Band 12 × 0.6 mm is pushed at 0.73 m/s into a sealing head and must not buckle or wander on the way. Design the floor and rear wall of its track. Distances run down the band from the head, heights from the band's centre. The head's upright jaw face is 1 mm before zero, and the track tilts 17° down from there. A 56 mm drive roller, 14 mm wide, touches the band from below at 100; a guide roller's rim begins at 176. A flat plate stands 15 mm behind the band's centre, with M4 screws at 55 and 140, 5 mm below the band. A 2 mm thick sliding front wall and a cover lie on the floor, held by M4 screws at 42 and 150, 17 mm in front. The track passes a gap from 26 mm in front to 16 mm behind, with 11 mm free below. Band wears what it rubs. Yearly number: 1,500.

A pushed band needs support right up to the roller. The floor lies 1 mm below the band's centre and the rear wall 6.4 mm behind it, so 12 mm band has 0.8 mm of side play in a track 2 mm high.

The window for the drive roller is stepped: 26 mm long through the floor's top 2 mm, and 46 mm below, where the roller is wider. The floor then ends 13 mm from the nip instead of 23 mm. Buckling load falls with the square of the gap, so the band stands about three times the push.

The piece runs from 3 to 168 mm. The tilt brings its lower corner toward the upright jaw, and starting at 3 mm leaves 1.2 mm there. At the far end the wall flares 4 mm over the last 10 mm to take in the band.

It is 6061-T6, milled from flat bar and left bare, with tapped M4 holes for cover and plate. How fast the band wears it is to be tested.

CAD program (CadQuery, mm):

```python
"""Strap guide. The track's floor and its fixed rear wall."""

import cadquery as cq

STRAP_W = 12
TRACK_W = STRAP_W + 0.8
TRACK_H = 2
GUIDE_FRONT, GUIDE_BACK, GUIDE_H, GUIDE_FROM, GUIDE_TO, FLARE = -23, 15, 10, 3, 168, (10, 4)
NIP = 100
ROLL_W = 14
ROLLER_WINDOWS = {26: TRACK_H / 2, 46: -TRACK_H / 2 - 2}  # length, and the height that it reaches in the strap guide
TRACK_SCREWS, COVER_SCREWS = [(55, -5), (140, -5)], [(42, -17), (150, -17)]
PITCH = {2: 0.4, 3: 0.5, 4: 0.7, 5: 0.8, 6: 1, 8: 1.25, 12: 1.75, 16: 2}


def drill(plane, d, points, depth):
    """Cutters for holes that run along the workplane's normal."""
    return plane.pushPoints(points).circle(d / 2).extrude(depth)


def tap(plane, d, points, depth):
    """Blind threads, with the tap drill three pitches deeper."""
    return drill(plane, d, points, depth).union(drill(plane, d - PITCH[d], points, depth + 3 * PITCH[d]))


TRACK_WALL = [(GUIDE_FROM, TRACK_W / 2), (GUIDE_TO - FLARE[0], TRACK_W / 2), (GUIDE_TO, TRACK_W / 2 + FLARE[1])]

top = TRACK_H / 2
floor = cq.Workplane("XY", origin=(GUIDE_FROM, GUIDE_FRONT, top - GUIDE_H)).box(
    GUIDE_TO - GUIDE_FROM, GUIDE_BACK - GUIDE_FRONT, GUIDE_H - TRACK_H, centered=False
)
wall = (
    cq.Workplane("XY")
    .polyline([*TRACK_WALL, (GUIDE_TO, GUIDE_BACK), (GUIDE_FROM, GUIDE_BACK)])
    .close()
    .extrude(top, both=True)
)
guide = floor.union(wall)

for length, height in ROLLER_WINDOWS.items():
    window = (
        cq.Workplane("XY", origin=(NIP, 0, height - GUIDE_H))
        .box(length, ROLL_W + 3, GUIDE_H, centered=(True, True, False))
        .edges("|Z")
        .fillet(3)
    )
    guide = guide.cut(window)

guide = guide.cut(drill(cq.Workplane("XY", origin=(0, 0, top - GUIDE_H)), 4, COVER_SCREWS, GUIDE_H))
guide = guide.cut(tap(cq.Workplane("XZ", origin=(0, GUIDE_BACK, 0)), 4, TRACK_SCREWS, 9))

result = guide
```
